Under the nose hatch of a mapping drone, a satellite receiver with a compass needs a level seat, and the hatch needs something to close on.

- x is measured forward from the aircraft's centre; heights from the seat on two lengthwise members, 3 mm thick, with inner faces 52 mm off centre. They end at x = 610.
- A cross frame's front face is at x = 415.
- The nose skin's inside is about 80 mm off centre at x = 620 and 36 mm at x = 690.
- The hatch's outline runs from x = 419 to 685, up to 63 mm off centre.
- The receiver is 36 mm across, 20 g, at x = 560.
- A camera, 58 mm square, comes up through this level at x = 490 and stands 12 mm above the seat.
- Two hatch magnets, 10 x 3 mm, at x = 436 and 655, need partners set flush.
- Nothing magnetic otherwise. 40 a year.

The compass rules out steel, and the load is tiny, so this is 3 mm plywood, laser-cut and painted. The sheet is as thick as the magnets, which sit flush in 10.2 mm holes.

The outline is 136 mm wide at the frame, 5 mm wider than the hatch on each side, so the hatch lands on it all round its rear part. Forward it narrows with the nose to 44 mm near x = 690 and stays inside the skin.

An 80 x 90 mm window lets the camera through with 11 mm free fore and aft and 16 mm at the sides, for its leads and for fingers. A second window ahead of the receiver saves weight. The 56 mm strip between the two carries the 36 mm receiver, 95 mm from the nearer magnet. The strip behind the camera window holds the rear magnet and meets the cross frame.

The magnets disturb the compass. With the hatch shut, each pair of neodymium discs has a moment of about 0.45 A m², which puts 52 µT on the compass from 95 mm and 24 µT from 124 mm; the earth's own field is about 50 µT. Set the same way up, the two pairs would add to 76 µT. So the deck's rear magnet is bonded in with its north pole up and the front one with its north pole down, which leaves just under 30 µT. The hatch's designer is asked to set the hatch's two magnets likewise, north up at the rear and north down at the front, so that both pairs attract. What is left turns with the aircraft, so calibration can take it out: the compass is calibrated in the aircraft with the hatch shut, and again whenever a magnet is replaced. Until then its heading is not fit to fly by.

The model, in build123d:

```python
"""Nose deck."""

from build123d import *

PLY = 3
MAGNET_D = 10
HATCH_MAGNETS = (436, 655)  # north pole up, north pole down: their fields oppose at the compass
END_X = 412
CAMERA_X = 490
CUT = Mode.SUBTRACT


def rounded(points):
    """A polygon whose corners (x, y, radius) are rounded."""
    with BuildSketch() as sketch:
        Polygon(*[p[:2] for p in points], align=None)
        for x, y, *radius in points:
            if radius:
                fillet(sketch.vertices().sort_by_distance((x, y, 0))[0], radius[0])
    face = sketch.face()
    return face if face.normal_at().Z > 0 else -face


def both_sides(half):
    return half + [(x, -y, *radius) for x, y, *radius in reversed(half) if y]


def window(x0, x1, y0, y1, radius=0):
    """A rectangle between these lines."""
    return rounded([(x, y, radius) if radius else (x, y) for x, y in ((x0, y0), (x1, y0), (x1, y1), (x0, y1))])


with BuildPart() as part:
    with BuildSketch():
        add(rounded(both_sides([(690, 22, 10), (620, 60, 30), (520, 68, 30), (END_X + PLY, 68)])))
        add([window(CAMERA_X - 40, CAMERA_X + 40, -45, 45, 10), window(586, 640, -30, 30, 10)], mode=CUT)
        with Locations(*[(x, 0) for x in HATCH_MAGNETS]):
            Circle(MAGNET_D / 2 + 0.1, mode=CUT)
    extrude(amount=PLY)

result = part.part
```
